Design the lid for the motor core of a pet ball, which turns inside a shell of 22.5 mm inner radius (20.5 mm up to z = 9) and must let light out from three LEDs 10 mm off the axis. Heights are from the ball's centre: the housing's rim is at z = 2 with 19.7 mm radius and has 3.6 mm spigots, 1 mm high, at (-2.6, ±16.5) for 1.7 x 6 screws; the lid holds down a board of 15.8 mm radius with its top at 11.8 (cut out to 3.4 mm radius round each spigot's axis, cut back to x = -11.8 over a width of 16 mm at the socket, and slotted 1.95 mm wide from 11.8 mm radius outward at ±31° from +x), a motor ending at 9 (axis at x = 10) and two weights ending at 8.6 at (10.3, ±11). A USB-C socket on the board has its mouth at x = -13 and needs room for a 12.5 x 6.5 mm plug grip; on the axis a bearing bush of 8.8 mm bore sits at z = 18, its two 2 mm wide hooks catching at z = 15.8 near x = ±6, and a 3 mm push-button shank passes through to a 3.5 x 4.7 mm switch on the board; the shank's 8.4 mm flange must stop at z = 20.2 under a 200 N bite. Yearly need: 200,000.

Light has to pass and a bite has to stop here, which points to clear polycarbonate, injection moulded. Side walls are 1.2 mm, but the roof is 2.1 to 2.3 mm thick because it carries the button's load.

A central boss of 8.88 mm grips the bush and ends at z = 20.2 in a 2 mm thick face with a 3.2 mm guide hole. The flange lands on about 42 mm², so 200 N gives 200 / 42 = 4.8 N/mm² there. Bending of the roof is still to be tested.

Ribs do the holding: five clamp the board near its edge, two stop 0.1 mm above the motor's end, and two close the weights' pockets with 0.2 mm play. The plug's recess is 12.8 mm wide and open upward, and its window is open below, so the mould needs no slide. Screw heads sit in 3.6 mm wells, and two slots 2.2 mm wide let the bush's hooks through the roof.

The model, in FreeCAD:

```python
"""Core cover."""

import math
import FreeCAD as App
import Part
from FreeCAD import Vector

DRAFT = 1
RIB_DRAFT = 0.5
BLEND = 0.4
RIB_BLEND = 0.3
LEAD_IN = 0.3
CORE_R = 21.5
CORE_WAIST_R = 19.7
CORE_WALL = 1.2
CORE_FLAT = 18
CEILING, ROOF_EAVE = 15.9, 15.7
SPLIT_Z = 2
POST_X, POST_Y, POST_D = -2.6, 16.5, 5.6
POST_SPIGOT_D, POST_SPIGOT_H = 3.6, 1
SCREW_D = 1.7
SCREW_Z = SPLIT_Z + POST_SPIGOT_H + 1.3
WELL_D = 3.6
RIB_T, TALL_RIB_T = 1.2, 1.35
RUN_CLEAR = 0.2
FIT = 0.2  # between pieces that lie still in each other
POLE_BORE_D = 11  # the bore in the shell in which the bush turns
BUSH_WALL = 1
BUSH_GRIP = 0.08
HOOK_X = 5.7
HOOK_W = 2
HOOK_ROOT, HOOK_Z, HOOK_TURNS = 19.3, CEILING - 0.1, (0, 180)
BUSH_BORE_D = POLE_BORE_D - RUN_CLEAR - 2 * BUSH_WALL
FLOOR_Z = -10
MOTOR_L = 19
MOTOR_STOP_R, MOTOR_STOP_TURN, MOTOR_PLAY = 12.2, 31, 0.1  # two ribs of the cover reach past the board to the motor's end
WEIGHT_L = 17
WEIGHT_X, WEIGHT_Y, WEIGHT_Z = 10.3, 11, -8.4
BOARD_Z, BOARD_T, BOARD_R = 11, 0.8, 15.8
BOARD_TOP = BOARD_Z + BOARD_T
CLAMP_R, CLAMP_TURNS = 14, (0, 78, -78, 120, -120)  # ribs of the cover clamp the board near its edge
BOARD_STOP = (-0.6, 0.6, 4.2, 5.8)  # x0, x1, y0, y1: on each side of the switch, they keep it clear of a roof that is bitten in
USB_MOUTH_X = -13
USB_W = 8.94
USB_H = 3.26
PORT_W, PORT_H, PORT_DRAFT = 12.8, 6.7, 3  # takes the USB Type-C plug's grip, 12.5 x 6.5
PORT_Z = BOARD_TOP + USB_H / 2 - PORT_H / 2
SWITCH_MAKES, SWITCH_TRAVEL = 0.4, 0.9
PLUNGER_PLAY = 0.15
BUTTON_TRAVEL = PLUNGER_PLAY + (SWITCH_MAKES + SWITCH_TRAVEL) / 2
PLUNGER_D = 3
FLANGE_T = 0.9
FLANGE_TOP = 21.9
POLE_BOSS_TOP = FLANGE_TOP - FLANGE_T - BUTTON_TRAVEL


def across(radius, z):
    """Radius of a sphere's section at height z (or its height at that radius)."""
    return math.sqrt(radius**2 - z**2)


def lean(height, angle=DRAFT):
    return abs(height) * math.tan(math.radians(angle))


def turned(*steps):
    """A solid of revolution about z. A step is a corner (r, z), or (r, z, R) if an arc of radius R about the origin leads to it."""
    edges = []
    for a, b in zip(steps, (*steps[1:], steps[0])):
        start, end = Vector(a[0], 0, a[1]), Vector(b[0], 0, b[1])
        if len(b) > 2:
            middle = (start + end).normalize() * b[2]
            edges.append(Part.Arc(start, middle, end).toShape())
        else:
            edges.append(Part.makeLine(start, end))
    return Part.Face(Part.Wire(edges)).revolve(Vector(0, 0, 0), Vector(0, 0, 1), 360)


def circles(form, *corners):
    """The edges that these corners (r, z) of a turned form make."""
    return [e for e in form.Edges if isinstance(e.Curve, Part.Circle)
            and any(math.dist((e.Curve.Radius, e.Curve.Center.z), corner) < 0.01 for corner in corners)]


def rib(x0, x1, y0, y1, root, tip):
    """A drafted rib that has these sizes at its root."""
    sections = []
    for z, d in ((root, 0), (tip, lean(tip - root, RIB_DRAFT))):
        corners = [Vector(x0 + d, y0 + d, z), Vector(x1 - d, y0 + d, z), Vector(x1 - d, y1 - d, z), Vector(x0 + d, y1 - d, z)]
        sections.append(Part.makePolygon(corners + corners[:1]))
    return Part.makeLoft(sections, True, True)


def bay(width, z0, z1):
    """A U about the screw post on the +y side, open toward the wall; this wide at z0, and wider at z1 above it."""
    half = (width / 2, width / 2 + lean(z1 - z0))
    back = Part.makeCone(half[0], half[1], z1 - z0, Vector(POST_X, POST_Y, z0), Vector(0, 0, 1), 180)
    back = back.rotated(Vector(POST_X, POST_Y, 0), Vector(0, 0, 1), 180)
    corners = [Vector(POST_X - half[0], POST_Y, z0), Vector(POST_X + half[0], POST_Y, z0),
               Vector(POST_X + half[1], POST_Y, z1), Vector(POST_X - half[1], POST_Y, z1)]
    mouth = Part.Face(Part.makePolygon(corners + corners[:1])).extrude(Vector(0, 5, 0))
    return back.fuse(mouth).removeSplitter()


def both_sides(form):
    return [form, form.mirror(Vector(0, 0, 0), Vector(0, 1, 0))]


def at_turns(form, *turns):
    """Copies of a form, turned about z."""
    return [form.rotated(Vector(0, 0, 0), Vector(0, 0, 1), turn) for turn in turns]


def core_form(inset, *roof):
    """The outside of the cover, or a face so far inside it, up to a roof with these steps."""
    radius, waist = CORE_R - inset, CORE_WAIST_R - inset
    shoulder = waist - lean(across(radius, waist) - SPLIT_Z)
    return turned((0, SPLIT_Z), (waist, SPLIT_Z), (shoulder, across(radius, shoulder)), *roof)


def rounded_rectangle(x0, x1, y0, y1, z, r):
    corners = ((x1 - r, y1 - r, 0), (x0 + r, y1 - r, 90), (x0 + r, y0 + r, 180), (x1 - r, y0 + r, 270))
    arcs = [Part.makeCircle(r, Vector(x, y, z), Vector(0, 0, 1), turn, turn + 90) for x, y, turn in corners]
    edges = []
    for a, b in zip(arcs, arcs[1:] + arcs[:1]):
        edges += [a, Part.makeLine(a.Vertexes[-1].Point, b.Vertexes[0].Point)]
    return Part.Wire(edges)


def port_recess(grown=0.0):
    """The room for the charging plug, or a form so much larger."""
    x1, y1, z0, height = USB_MOUTH_X - 0.2 + grown, PORT_W / 2 + grown, PORT_Z - grown, 12
    d = lean(height, PORT_DRAFT)
    floor = rounded_rectangle(x1 - 12, x1, -y1, y1, z0, 0.5 + grown)
    top = rounded_rectangle(x1 - 12 - d, x1 + d, -y1 - d, y1 + d, z0 + height, 0.5 + grown + d)
    return Part.makeLoft([floor, top], True, True)


def port_window():
    """The notch in the recess's back wall, open below, that comes down over the socket."""
    top = BOARD_TOP + USB_H + FIT
    x, bottom = USB_MOUTH_X - 0.3, PORT_Z - 2
    half = (USB_W + 0.5) / 2
    half_top = half - lean(top - bottom)
    corners = [Vector(x, -half, bottom), Vector(x, half, bottom), Vector(x, half_top, top), Vector(x, -half_top, top)]
    window = Part.Face(Part.makePolygon(corners + corners[:1])).extrude(Vector(2.5, 0, 0))
    return window.makeFillet(1.3, [e for e in window.Edges if abs(e.CenterOfMass.z - top) < 0.01 and e.BoundBox.XLength > 1])


def at_hooks(x0, x1, width, z0, z1):
    """A block of these sizes at each of the bush's hooks."""
    return at_turns(Part.makeBox(x1 - x0, width, z1 - z0, Vector(x0, -width / 2, z0)), *HOOK_TURNS)


boss, bore, wall = (BUSH_BORE_D + BUSH_GRIP) / 2, (PLUNGER_D + RUN_CLEAR) / 2, (POST_D - WELL_D) / 2
hollow, guide_z = boss - CORE_WALL - 0.2, POLE_BOSS_TOP - 2
over_weight = math.degrees(math.atan2(WEIGHT_Y, WEIGHT_X))

room = core_form(
    CORE_WALL,
    (across(CORE_R - CORE_WALL, ROOF_EAVE), ROOF_EAVE, CORE_R - CORE_WALL),
    (hollow, CEILING),  # a thick roof, which takes a bite or a fall on this end of the ball
    (hollow - 0.1, guide_z),  # inside the boss
    (0, guide_z),
)
room = room.makeFillet(BLEND, circles(room, (hollow - 0.1, guide_z)))
room = room.rotated(Vector(0, 0, 0), Vector(0, 0, 1), 100)  # its seam falls in a screw post, not in the open wall
room = room.cut(both_sides(bay(POST_D, SPLIT_Z, CORE_FLAT)))
room = room.cut(port_recess(wall))
# ribs that clamp the board
room = room.cut(at_turns(rib(CLAMP_R, CORE_R, -RIB_T / 2, RIB_T / 2, CORE_FLAT, BOARD_TOP), *CLAMP_TURNS))
# ribs that hold the motor down
room = room.cut(at_turns(rib(MOTOR_STOP_R, CORE_R, -TALL_RIB_T / 2, TALL_RIB_T / 2, CORE_FLAT, FLOOR_Z + MOTOR_L + MOTOR_PLAY),
                         MOTOR_STOP_TURN, -MOTOR_STOP_TURN))
# ribs that close the weights' pockets
room = room.cut(at_turns(rib(BOARD_R + 0.3, CORE_R, -RIB_T / 2, RIB_T / 2, CORE_FLAT, WEIGHT_Z + WEIGHT_L + FIT),
                         over_weight, -over_weight))
room = room.cut(both_sides(rib(*BOARD_STOP, CORE_FLAT, BOARD_TOP + FIT / 2)))

cover = core_form(
    0,
    (across(CORE_R, CORE_FLAT), CORE_FLAT, CORE_R),
    (boss, CORE_FLAT),  # the bush's seat and the button's stop
    (boss, POLE_BOSS_TOP - LEAD_IN),
    (boss - LEAD_IN, POLE_BOSS_TOP),
    (0, POLE_BOSS_TOP),
)
cover = cover.makeFillet(RIB_BLEND, circles(cover, (boss, CORE_FLAT)))
cover = cover.cut(room)
cover = cover.cut(turned((0, guide_z), (bore + 0.02, guide_z), (bore, POLE_BOSS_TOP - LEAD_IN), (bore + LEAD_IN, POLE_BOSS_TOP), (0, POLE_BOSS_TOP)))  # the plunger's guide
cover = cover.cut(at_hooks(boss + 0.02, HOOK_X + FIT / 4, HOOK_W + FIT, HOOK_Z, HOOK_ROOT))
cover = cover.cut(both_sides(bay(WELL_D, SCREW_Z, CORE_FLAT)))  # screw wells
for y in (POST_Y, -POST_Y):
    cover = cover.cut(Part.makeCylinder(POST_SPIGOT_D / 2 + FIT / 2, POST_SPIGOT_H, Vector(POST_X, y, SPLIT_Z)))
    cover = cover.cut(Part.makeCylinder(SCREW_D / 2 + 0.15, SCREW_Z - SPLIT_Z, Vector(POST_X, y, SPLIT_Z)))
cover = cover.cut(port_recess())
cover = cover.cut(port_window())

result = cover
Part.show(result)
```
